This shaft ties a wafer robot's shoulder pulley to the turning carrier below, 150 a year. Heights are from the lower face of the carrier's clamp, 24 mm high, with an 18 mm bore and a 6 x 6 x 20 mm key. Bearings 20 x 42 x 12 start at 178 and 293 mm, with a seal sleeve on a 1.5 mm O-ring between them and a 10 mm high M20 x 1 nut below. The pulley seats at 348 mm, in a Ø34 socket, with five M5 and one 5 mm dowel evenly spaced on Ø24, the dowel opposite the key. It goes up through a Ø36 lip at 305 mm, then down through a Ø26 hole at 25 mm, and turns in a Ø35 bore from 311 to 332 mm. The turn drive gives 20 N m, at most 40; a runaway brings about 65. The upper end is in vacuum, the seal gap 0.12 mm.

Bearings, sleeve and nut go on from the lower end, so the diameters step down: 20 mm at the seats, 18.5 mm for the stem and 18 mm in the clamp. The nut's thread has an 18.9 mm core and just passes the stem.

The keyway is the weakest section. Taken as a 14.5 mm circle, it sees 65,000 / 599 = 109 MPa, easy for 17-4PH. Twist is the real limit: at 20 N m the stem gives 20,000 x 142 / (77,000 x 11,500) = 0.003 rad. It springs back at standstill, but settling is to be tested.

The head is Ø34 and clears the Ø35 bore by 0.5 mm. Five M5 at 5 kN hold 5 x 5000 x 0.2 x 0.012 = 60 N m by friction; the dowel sets the angle and takes the rest. Under the head, a Ø26 step bears on the bearing's inner ring alone.

I turn the shaft in one piece and grind its seats between centre holes, to keep them on one axis.

The model, in FreeCAD:

```python
"""Inner shaft."""

import math
import FreeCAD as App
import Part
from FreeCAD import Vector

PITCH = {3: 0.5, 4: 0.7, 5: 0.8, 6: 1, 10: 1.5}
DOWEL_GRIP = 0.02
DOWEL_SUNK = 8
CORD_GROOVE = 2
CORD_DEPTH = 1.15
UNDERCUT_W = 1.1
UNDERCUT_DEPTH = 0.2
OUTPUT_H = 21
BEARINGS = {"6812": (60, 78, 10), "6004": (20, 42, 12), "6805": (25, 37, 7), "6803": (17, 26, 5)}
DECK_TOP = 119
CARRIER_BASE_T = 10
PILLAR_H = 100
CARRIER_Z = DECK_TOP + OUTPUT_H
PILLAR_Z = CARRIER_Z + CARRIER_BASE_T
MID_Z = PILLAR_Z + PILLAR_H
CLAMP_H = 24
CLAMP_PAD = 1
KEY_W = 6
KEY_L = 20
KEY_SUNK = 3.5
INNER_D, INNER_BORE, INNER_B = BEARINGS["6004"]
INNER_BEARING_Z = (403, 518)
INNER_PITCH = 1
INNER_RELIEF = 2
SHAFT_EASE = 0.03
SEAT_SHORT = 1
SLEEVE_SEAT = 14
SLEEVE_SEAL_DROP = 5
INNER_NUT_H = 10
INNER_SHAFT_Z, INNER_SHAFT_TOP, INNER_END_D, INNER_HEAD_D, INNER_BOLT_R = MID_Z - CLAMP_PAD - CLAMP_H, 573, 18, 34, 12
INNER_END_L, INNER_STEM_D, INNER_THREAD_Z, CENTRE_HOLE_D = 30, 18.5, INNER_BEARING_Z[0] - INNER_NUT_H - 2, 4


def polar(r, angle):
    return r * math.cos(math.radians(angle)), r * math.sin(math.radians(angle))


def circle_of(r, count, start=0):
    return [polar(r, start + 360 * k / count) for k in range(count)]


def on(points, z=0):
    """Places on a level face."""
    return [Vector(x, y, z) for x, y in points]


def drill(shape, places, d, depth):
    return shape.cut([Part.makeCylinder(d / 2, depth, place - Vector(0, 0, depth)) for place in places])


def dowel_seat(shape, places, d, depth):
    """Reamed tight; the pilot drill goes deeper."""
    shape = drill(shape, places, d - DOWEL_GRIP, depth)
    return drill(shape, places, d - 0.2, depth + 1)


def tap(shape, places, m, depth):
    """Blind threads, with the core drill three pitches deeper."""
    shape = drill(shape, places, m, depth)
    return drill(shape, places, m - PITCH[m], depth + 3 * PITCH[m])


def section(*corners):
    """Half section of a turned piece, from corners (radius, z) or (radius, z, chamfer)."""
    places = [Vector(corner[0], 0, corner[1]) for corner in corners]
    points = []
    for k, corner in enumerate(corners):
        here = places[k]
        beside = [places[(k + step) % len(places)] for step in (-1, 1)]
        points += [here + (other - here).normalize() * corner[2] for other in beside] if corner[2:] else [here]
    return Part.Face(Part.makePolygon(points + points[:1]))


def undercut(r, low, high, depth=UNDERCUT_DEPTH):
    """Corners of a relief groove in a shaft, upward."""
    return (r, low), (r - depth, low), (r - depth, high), (r, high)


def cord_groove(r, z, depth=CORD_DEPTH):
    """Corners of an O-ring's groove round a shaft or rim, upward."""
    return undercut(r, z - CORD_GROOVE / 2, z + CORD_GROOVE / 2, depth)


INNER_SCREWS = circle_of(INNER_BOLT_R, 6)[1:]
INNER_DOWEL = [(INNER_BOLT_R, 0)]


def journal(d, low, high, width, pitch, relief):
    """Corners of a seal shaft from its thread to its head: a relief, the seats of the bearings on low and high and of the sleeve's ends,
    an eased land between them, and the groove of the sleeve's O-ring."""
    r, head = d / 2, high + width
    return (*undercut(r, low + SEAT_SHORT - relief, low + SEAT_SHORT, 0.7 * pitch)[:-1], (r, low + SEAT_SHORT, 0.3),
            *undercut(r, low + width + SLEEVE_SEAT, high - SLEEVE_SEAT, SHAFT_EASE), *cord_groove(r, high - SLEEVE_SEAL_DROP),
            *undercut(r, head - UNDERCUT_W, head)[:-1])


def keyway(x, z, length, width, depth):
    """Round-ended slot along z, centred on height z, from its floor at x towards -x."""
    r, low, high = width / 2, z - (length - width) / 2, z + (length - width) / 2
    a, b, c, d = Vector(x, -r, low), Vector(x, r, low), Vector(x, r, high), Vector(x, -r, high)
    edges = [Part.Arc(a, Vector(x, 0, low - r), b).toShape(), Part.LineSegment(b, c).toShape(),
             Part.Arc(c, Vector(x, 0, high + r), d).toShape(), Part.LineSegment(d, a).toShape()]
    return Part.Face(Part.Wire(edges)).extrude(Vector(-depth, 0, 0))


h = INNER_SHAFT_TOP - INNER_SHAFT_Z
low, high = (z - INNER_SHAFT_Z for z in INNER_BEARING_Z)
thread, head = INNER_THREAD_Z - INNER_SHAFT_Z, high + INNER_B
centre, cone = CENTRE_HOLE_D / 2, CENTRE_HOLE_D / 2 * math.tan(math.radians(60))  # it is ground between centres
profile = section((0, cone), (centre, 0), (INNER_END_D / 2, 0, 1), *undercut(INNER_END_D / 2, INNER_END_L - UNDERCUT_W, INNER_END_L)[:-1],
                  (INNER_STEM_D / 2, INNER_END_L), (INNER_STEM_D / 2, thread), (INNER_D / 2, thread, 0.6),
                  *journal(INNER_D, low, high, INNER_B, INNER_PITCH, INNER_RELIEF),
                  (13, head), (13, head + 2), (INNER_HEAD_D / 2, head + 2, 0.3), (INNER_HEAD_D / 2, h, 0.5), (centre, h), (0, h - cone))
shaft = profile.revolve(Vector(0, 0, 0), Vector(0, 0, 1), 360)
shaft = shaft.cut(keyway(KEY_SUNK - INNER_END_D / 2, CLAMP_H / 2, KEY_L, KEY_W, KEY_W))
shaft = tap(shaft, on(INNER_SCREWS, h), 5, 11.5)
shaft = dowel_seat(shaft, on(INNER_DOWEL, h), 5, DOWEL_SUNK)

result = shaft
Part.show(result)
```
